A fast robot arm ends in a plain 20 mm hole through 26 mm of aluminium. Through it goes your piece, which carries a ball joint at each end. The balls' centres lie 60 mm to either side of the arm's mid-plane.

The ball studs all follow one pattern: an M8 thread 14 mm long, and a shoulder 20 mm from the ball's centre. Each ball takes up to 320 N across the piece's axis, in either direction.

The joint to the arm is permanent, and the position along the hole must come right without measuring. It swings 250 mm from the shoulder at up to 900°/s, so every gram costs motor torque. Food passes below. Three arms per robot, 60 a year.

Low mass comes first, so I turn it from aluminium 6061-T6: about 57 g, where steel would be 165 g. The stud's shoulder leaves 80 mm for the bar.

A diameter of 18 mm is ample. Just outside the arm, 320 N on a 45 mm lever gives 25 MPa.

The middle is 19.96 mm across, so it slides into the 20 mm hole with a thin gap for adhesive. A 24 mm collar stops against one face of the arm and centres the bar without measuring. The other side stays at 18 mm to pass through the hole.

Both ends are tapped M8 with 17 mm of full thread, so the 14 mm studs seat on their shoulders and not on the bottom of the hole. Anodising protects it over the food.

The part in CadQuery (millimetres):

```python
"""Elbow bar."""

import cadquery as cq

ARM_T = 26
STUD_HOLE = 17
BAR_L, BAR_D, BAR_SEAT, BAR_COLLAR = 80, 18, 20, (24, 3)
STUD_THREAD = (8, 14)
SLIP = 0.04


def turned(profile):
    """Revolves (radius, z) points about z."""
    return cq.Workplane("XZ").polyline(profile).close().revolve(360, (0, 0, 0), (0, 1, 0))


def tapped(thread, deep):
    """Blind tapped hole: the thread at its major diameter, then the tap drill and its point."""
    pitch = {4: 0.7, 5: 0.8, 6: 1, 8: 1.25}[thread]
    return blind(thread, deep, round(thread - pitch + 0.01, 1), deep + 3 * pitch)


def blind(diameter, deep, drill, drilled):
    return turned([(0, 0), (diameter / 2, 0), (diameter / 2, -deep), (drill / 2, -deep), (drill / 2, -drilled), (0, -drilled - 0.3 * drill)])


def elbow_bar_profile():
    r, seat, collar, end, face = BAR_D / 2, (BAR_SEAT - SLIP) / 2, BAR_COLLAR[0] / 2, BAR_L / 2, ARM_T / 2
    return [(0, -end), (r - 0.5, -end), (r, 0.5 - end), (r, -face - 2), (seat, -face), (seat, face), (collar, face), (collar, face + BAR_COLLAR[1]), (r, face + BAR_COLLAR[1] + 3), (r, end - 0.5), (r - 0.5, end), (0, end)]


stud_hole = tapped(STUD_THREAD[0], STUD_HOLE).translate((0, 0, BAR_L / 2))
bar = turned(elbow_bar_profile()).cut(stud_hole).cut(stud_hole.mirror("XY"))

result = bar
```
